- Four of these hold up the rear deck of a riding field machine: 400 a year.
- Each stands on a chassis rail, 40 mm wide. The rail's top is the datum.
- A 5 mm plate, welded to the rails, lies round the feet of the rear two. It has a 32 mm square window for each.
- A 30 mm wide deck crossmember rests on each post, with its underside at 250 mm.
- The front two also carry a removable service panel against their front faces. One M6 hand screw enters each post at 74 mm and one at 214 mm, from the front.
- Whatever holds these screws must be fitted from the front, after the frame is welded.
- Take 2 kN downward on one post, from rider, seat and deck, and 300 N sideways at its top in a hard stop.
- The frame is washed down and splashed with mud.

A post 250 mm long between two welded joints is lightly loaded. In 30 x 30 x 2 box tube of S355, 2 kN on the 199 mm² left beside a hole gives 10 MPa. The 300 N sideways, even with the top taken as free, gives 75 N m on 1,865 mm³, or 40 MPa. So the neighbours decide the section: 30 mm matches the crossmember above and leaves 5 mm of rail on each side for the weld. At the rear pair the plate covers that strip, and the weld joins post and plate across the 1 mm gap between them.

The tube is sawn square at both ends. Its 2 mm wall is too thin for an M6 thread, and a nut cannot be held inside. Two 9 mm holes in the front wall therefore take rivet nuts, set from outside. The back wall stays whole.

The rear pair does not need the holes, but gets them too, so that all four posts are the same piece. Left open, they would let wash water and mud into a tube that is shut at its foot, where water would stand up to 69 mm deep. Each of these four holes therefore gets a rubber blanking plug, for a 9 mm hole in a 2 mm wall, pushed in from the front once the frame is painted. That takes 400 plugs a year.

The part in FreeCAD (millimetres):

```python
"""Deck post."""

import FreeCAD as App
import Part
from FreeCAD import Vector

LEFT = Vector(0, -1, 0)
RAIL = (40, 60, 4)
RAIL_Z = 726
RAIL_TOP = RAIL_Z + RAIL[1] / 2
BEARER = (30, 30, 2)
DECK_BED = 1036
RISER_SCREWS = (830, 970)
RIVET_NUT = 9


def rounded_bar(w, h, r, z0, z1):
    """Upright bar, centred on the z axis, with rounded corners."""
    bar = Part.makeBox(w, h, z1 - z0, Vector(-w / 2, -h / 2, z0))
    corners = [e for e in bar.Edges if e.BoundBox.ZLength > (z1 - z0) / 2]
    return bar.makeFillet(r, corners)


def drill(piece, d, depth, points, way):
    """Holes in the piece that is being built."""
    return piece.cut([Part.makeCylinder(d / 2, depth, p, way) for p in points])


section = BEARER
z0 = 0
z1 = DECK_BED - BEARER[1] - RAIL_TOP
pilots = [z - RAIL_TOP for z in RISER_SCREWS]
pilot = RIVET_NUT  # in the rear pair, rubber plugs shut these holes

w, h, wall = section
part = rounded_bar(w, h, 1.5 * wall, z0, z1)
part = part.cut(rounded_bar(w - 2 * wall, h - 2 * wall, wall / 2, z0, z1))
part = drill(part, pilot, wall, [Vector(0, h / 2, z) for z in pilots], LEFT)

result = part
Part.show(result)
```
